- The elastic element between motor and pump shafts in a vacuum pump. It passes the torque and absorbs small misalignment.
- Each of the two hubs has three jaws, 30° wide, between diameters of 28 and 50 mm and 14 mm high, with 1 mm chamfers round their tips. The hubs face each other 16 mm apart, so six jaws alternate with six 30° gaps.
- Torque: 5 N m running and 12.5 N m at starting, always in one direction, at 1,450 rpm.
- The shafts may float endways, and the element must not push them.
- Oil mist, and air warmed by the pump.
- It is dropped in by hand as the motor is offered up, without looking for a right way round.
- 3,000 a year.

Six legs of 30° fill the gaps between the jaws, so there is hardly any backlash to hammer at starting. A ring from 20 to 27 mm diameter joins them inside the jaws and makes one part to handle.

Three legs carry the torque. They touch the jaws from 14 to 25 mm radius, so 12.5 N m acts at a mean of 19.5 mm as 640 N. If the spider has drifted against one hub, 9 mm of its thickness still bears on the other hub's jaws, clear of their chamfers: 640 / (3 × 11 × 9) is about 2.2 MPa, and 0.9 MPa when running. Solid rubber takes that.

At 12 mm thick it leaves 4 mm of end room between the hubs, so it never presses on the shafts. NBR withstands the oil mist. The section is the same throughout, without undercuts, so a simple two-part mould makes it, and it fits either way round.

CAD program (CadQuery, mm):

```python
"""Spider."""

import math
import cadquery as cq

JAW_D = 50
JAW_IN = 28
SPIDER_T = 12
SPIDER_BORE = 20


def sectors(count, inside, outside, height):
    """Wedges of 30 degrees."""
    c, s = math.cos(math.pi / 12), math.sin(math.pi / 12)
    r_in, r_out = inside / 2, outside / 2
    wedge = (
        cq.Workplane("XY")
        .moveTo(r_in * c, -r_in * s)
        .lineTo(r_out * c, -r_out * s)
        .threePointArc((r_out, 0), (r_out * c, r_out * s))
        .lineTo(r_in * c, r_in * s)
        .threePointArc((r_in, 0), (r_in * c, -r_in * s))
        .close()
        .extrude(height)
    )
    return [wedge.rotate((0, 0, 0), (0, 0, 1), i * 360 / count) for i in range(count)]


spider = (
    cq.Workplane("XY")
    .circle(JAW_IN / 2 - 0.5)
    .circle(SPIDER_BORE / 2)
    .extrude(SPIDER_T)
)
for wedge in sectors(6, JAW_IN - 4, JAW_D, SPIDER_T):
    spider = spider.union(wedge)

result = spider
```
